A floor-anchored robot stand rests on four levelling feet, and this part joins one foot to the stand's steel frame. Taking the foot's upright axis as datum, the frame's end tube begins 30 mm inboard, is 60 mm wide with 6 mm corner radii, and has its flat underside 73 mm above the floor. A side rail of the same section and height is mitred to it at the frame's corner and runs inboard, its inner face in line with the foot's axis. The foot has an M16 spindle with a lock nut on top, and its base rises to 20 mm above the floor. A floor anchor 55 mm outboard of the axis must stay open to a socket from above, so keep within 40 mm on that side. When the arm stops hard the foot pushes or pulls with up to 3 kN. The stand is wiped down in use. We need 1,200 a year.

The foot stands outside the frame, so this part is a short cantilever with a thread in it. A flat plate of S235 does that: laser cut, tapped M16, welded under the tube and powder coated with the frame.

It is 120 × 60 × 20 mm. Inboard it reaches 90 mm from the foot's axis, which is the tube's far face. The side rail covers half of that face, so the plate is welded across the tube's near side and along its own two long edges, under the flats of tube and rail. Outboard it stops at 30 mm and leaves the anchor free.

The tube's flat starts 36 mm from the axis, behind its corner radius. There 3 kN gives 108 N m, and a section of 60 × 20²/6 = 4,000 mm³ sees 27 MPa. The 20 mm also gives the M16 spindle a thread 1.25 diameters long. The corners are rounded to 15 mm.

CAD program (FreeCAD, mm):

```python
"""Outrigger."""

import FreeCAD as App
import Part
from FreeCAD import Vector

OUTRIGGER_LENGTH = 120
OUTRIGGER_WIDTH = 60
OUTRIGGER_THICKNESS = 20
FOOT_THREAD = 16


def drill(shape, places, diameter, depth):
    for place in places:
        shape = shape.cut(Part.makeCylinder(diameter / 2, depth, place, Vector(0, 0, -1)))
    return shape


def make_outrigger():
    """About its levelling foot's axis, with z from the plate's underside, 53 above the floor; it reaches under the frame along x."""
    outrigger = Part.makeBox(
        OUTRIGGER_LENGTH,
        OUTRIGGER_WIDTH,
        OUTRIGGER_THICKNESS,
        Vector(-OUTRIGGER_WIDTH / 2, -OUTRIGGER_WIDTH / 2, 0),
    )
    corners = [
        e for e in outrigger.Edges
        if e.BoundBox.ZLength > OUTRIGGER_THICKNESS / 2
    ]
    outrigger = outrigger.makeFillet(15, corners)
    return drill(outrigger, [Vector(0, 0, OUTRIGGER_THICKNESS)], FOOT_THREAD, OUTRIGGER_THICKNESS)


result = make_outrigger()
Part.show(result)
```
